A robot's wrist must come off its arm for service and go back in exactly the same place. You design the wrist's half of that joint.

Datum: the arm's axis. Above sits the arm's flange, 184 x 110 x 15 mm, with four 9 mm holes at x = ±79, y = ±38 and two 8.02 mm pin holes at x = ±79, y = 0. M8 x 30 screws enter from the arm's side. Below, an aluminium tube of 130 x 80 x 6 mm is welded on, and from there the underside is hard to reach. Seven hoses and leads of 6 mm pass through the middle.

Worst load is a run into the end stop with the tool hanging down: 1,100 N m about x. Every kilogram here slows the robot. Quantity: 60 a year.

Light weight and a weldable match to the tube point to 6061 plate. It is laser-cut to 184 x 110 mm from 16 mm plate. After welding, the upper face is milled flat, to 15 mm thick, and the pin holes are reamed, because the heat would bow the one and shift the others.

The four holes are tapped M8 right through, so nobody needs to hold nuts beside the tube. The screws reach 15 mm into it, nearly two diameters, which suits aluminium.

At the end stop a pair of screws takes 1,100/0.076 = 14.5 kN, 7.2 kN each. Each stands 14 mm outside the tube's wall and bends about 55 mm of plate: 7,200 x 14/(55 x 15²/6) = 49 MPa, modest even for metal softened by welding.

Two 8 mm pins are pressed in here and slip into the arm's flange, so they stay with the wrist. With both at y = 0, they would also let the wrist go back on half a turn round, with the tool facing the wrong way. So the pin at x = 79 sits at y = 10: half a turn round, each pin lands 10 mm beside its hole, on solid plate. The arm flange's designer is asked to move the pin hole at x = 79 there from y = 0 to y = 10 too; until then the joint doesn't close. The hoses pass an opening of 100 x 50 mm with 15 mm corners.

The model, in build123d:

```python
"""Neck flange."""

from build123d import *

PITCH = {3: 0.5, 4: 0.7, 5: 0.8, 6: 1, 8: 1.25, 10: 1.5, 12: 1.75, 16: 2, 20: 2.5}
PRESS = -0.02
GUIDE_30 = dict(w=28, h=26, m=8, pitch=80, bore=14, sunk=12, top=45, wide=60, long=97, block_m=8, holes=(40, 40), thread=10)
MAST = (150, 70)
MAST_FACE = MAST[1] / 2
ARM, ARM_Z, ARM_FLANGE, ARM_FLANGE_T = (130, 80, 6, 6), (557, 2045), (184, 110), 15
ARM_FRONT = MAST_FACE + GUIDE_30["top"]
ARM_Y = ARM_FRONT + ARM[1] / 2
CUT = Mode.SUBTRACT
SKETCH_PLANE = {"x": Plane.YZ, "y": Plane.XZ, "z": Plane.XY}


def point(axis, level, u, v):
    """u and v are the other two coordinates, in the order x, y, z."""
    return {"x": (level, u, v), "y": (u, level, v), "z": (u, v, level)}[axis]


def on(side, level, spots):
    """Places on a face that looks toward side ("+z", "-y"), with their z out of the face."""
    way = point(side[1], 1 if side[0] == "+" else -1, 0, 0)
    return [Plane(point(side[1], level, *spot), z_dir=way).location for spot in spots]


def grid(us, vs):
    return [(u, v) for u in us for v in vs]


def pair(half, middle=0):
    return (middle - half, middle + half)


def each(places, inner):
    return [a * b for a in places for b in inner]


def rectangle(us, vs, r=0):
    return [(us[0], vs[0], r), (us[1], vs[0], r), (us[1], vs[1], r), (us[0], vs[1], r)]


def centred(size, r=0, centre=(0, 0)):
    return rectangle(pair(size[0] / 2, centre[0]), pair(size[1] / 2, centre[1]), r)


def outline(corners):
    """A sketch through (u, v) or (u, v, radius) corners."""
    with BuildSketch() as sketch:
        Polygon(*[c[:2] for c in corners], align=None)
        for u, v, r in [c for c in corners if len(c) == 3 and c[2]]:
            fillet(sketch.vertices().sort_by_distance((u, v, 0))[0], r)
    return sketch.sketch


def prism(axis, span, shape, mode=Mode.ADD):
    """Extrudes corners or a sketch along an axis, between two levels."""
    sketch = outline(shape) if isinstance(shape, list) else shape
    extrude(Pos(point(axis, span[0], 0, 0)) * (SKETCH_PLANE[axis] * sketch), span[1] - span[0], dir=point(axis, 1, 0, 0), mode=mode)


def boss(places, d, span, mode=Mode.ADD):
    with Locations(*[p * Pos(0, 0, sum(span) / 2) for p in places]):
        Cylinder(d / 2, abs(span[1] - span[0]), mode=mode)


def drill(places, d, depth, below=0):
    boss(places, d, (-below - depth, -below), CUT)


def tap(places, m, depth, below=0, blind=False):
    drill(places, m, depth, below)
    if blind:
        drill(places, m - PITCH[m], 3 * PITCH[m], below + depth)


def dowel_hole(places, d, fit, depth):
    drill(places, d + fit, depth)


FLANGE_SCREWS = on("+z", ARM_Z[0], grid(pair(79), pair(38, ARM_Y)))
FLANGE_PINS = on("+z", ARM_Z[0] - ARM_FLANGE_T, [(-79, ARM_Y), (79, ARM_Y + 10)])  # one is off the middle, so that the wrist goes on one way only


def arm_flange():
    prism("z", (0, ARM_FLANGE_T), centred(ARM_FLANGE, 6))
    prism("z", (0, ARM_FLANGE_T), centred((100, 50), 15), CUT)


with BuildPart() as p:
    arm_flange()
    tap(each([Pos(0, -ARM_Y, ARM_FLANGE_T - ARM_Z[0])], FLANGE_SCREWS), 8, ARM_FLANGE_T)
    dowel_hole(each([Pos(0, -ARM_Y, 2 * ARM_FLANGE_T - ARM_Z[0])], FLANGE_PINS), 8, PRESS, ARM_FLANGE_T)

result = p.part
```
